Behind a framed window door, a machine's outer skin and its chamber wall stand 77 mm apart, and the gap round the opening must be lined so that room air and cleaning fluid can't get between them. The opening in the skin is 965 × 512 mm with 90 mm corner radii, and the wall's openings keep to the same outline; the lining is welded to the wall, should not show at the opening's edge, and is made as two like halves, 12 a year.

Each half covers one long and one short side, so it needs a single bend, and two of them turned by 180° make the whole frame. A closed frame bent from one strip would fold back round the brake's tool.

I use 2 mm 304, laser-cut and bent with a 2 mm inside radius. It carries nothing and only has to weld well to its neighbours. The strip is 74 mm wide. At 77 mm it would fill the gap from skin to wall, but of these two it is welded only to the wall, and a bare edge against the skin isn't tight. So it starts at the wall and leaves a 3 mm joint at the skin; once the skin is on, this is filled with silicone all round and wiped flush.

The short sides stand 8 mm outside the opening, which hides them behind the sheets' edges. The long sides lie flush with it: 8 mm lower, the bottom would make a gutter of 981 × 77 × 8 mm between the two sills, which holds up to 0.6 litres of cleaning fluid with no drain. The frame is thus 981 × 512 mm inside, and along the long sides the sheet's own 2 mm still lie behind the edges. Where the halves meet, 0.5 mm is left for fitting and weld.

The part in build123d (millimetres):

```python
"""Small reveal. Two sides of the tunnel behind the small door, which holds room air"""

from build123d import *

SKIN = 3
PANEL_T = 2
CHAMBER_Y = 80
SMALL_OPENING = (-3655, 1240, -2690, 1752)
SKIN_JOINT = 3  # between lining and skin, filled with silicone


def outline(corners, plane=Plane.XY):
    """A face through corners (u, v); a third value rounds the corner, or chamfers it if negative."""
    turning = sum(a[0] * b[1] - a[1] * b[0] for a, b in zip(corners, [*corners[1:], corners[0]]))
    with BuildSketch(plane) as sketch:
        Polygon(*[c[:2] for c in (corners if turning > 0 else corners[::-1])], align=None)
        for u, v, size in [c for c in corners if len(c) > 2 and c[2]]:
            corner = sketch.vertices().sort_by_distance((u, v, 0))[0]
            fillet(corner, size) if size > 0 else chamfer(corner, -size)
    return sketch.sketch


def folded(path, t, bend=1):
    """The section of a folded sheet, which lies to the left of the path; inside radii are `bend` thicknesses."""
    ways = [(Vector(*b) - Vector(*a)).normalized() for a, b in zip(path, path[1:])]
    near, far = [], []
    for point, before, after in zip(path, [ways[0], *ways], [*ways, ways[-1]]):
        across = Vector(-before.Y - after.Y, before.X + after.X) * (t / (1 + before.dot(after)))
        turn = before.cross(after).Z
        radii = (0, 0) if abs(turn) < 1e-9 else ((bend + 1) * t, bend * t) if turn > 0 else (bend * t, (bend + 1) * t)
        near.append((*point, radii[0]))
        far.append((point[0] + across.X, point[1] + across.Y, radii[1]))
    return outline(near + far[::-1])


# The long sides lie flush with the opening, so that no fluid stands in the bottom. z = 0 is midway between skin and wall, and the strip starts at the wall
w, h = (SMALL_OPENING[2] - SMALL_OPENING[0]) / 2 + 8, (SMALL_OPENING[3] - SMALL_OPENING[1]) / 2
with BuildPart() as reveal:
    extrude(folded([(-w, 0.5 - h), (-w, h), (w - 0.5, h)], PANEL_T).moved(Pos(0, 0, (SKIN - CHAMBER_Y) / 2)), CHAMBER_Y - SKIN - SKIN_JOINT, dir=(0, 0, 1))

result = reveal.part
```
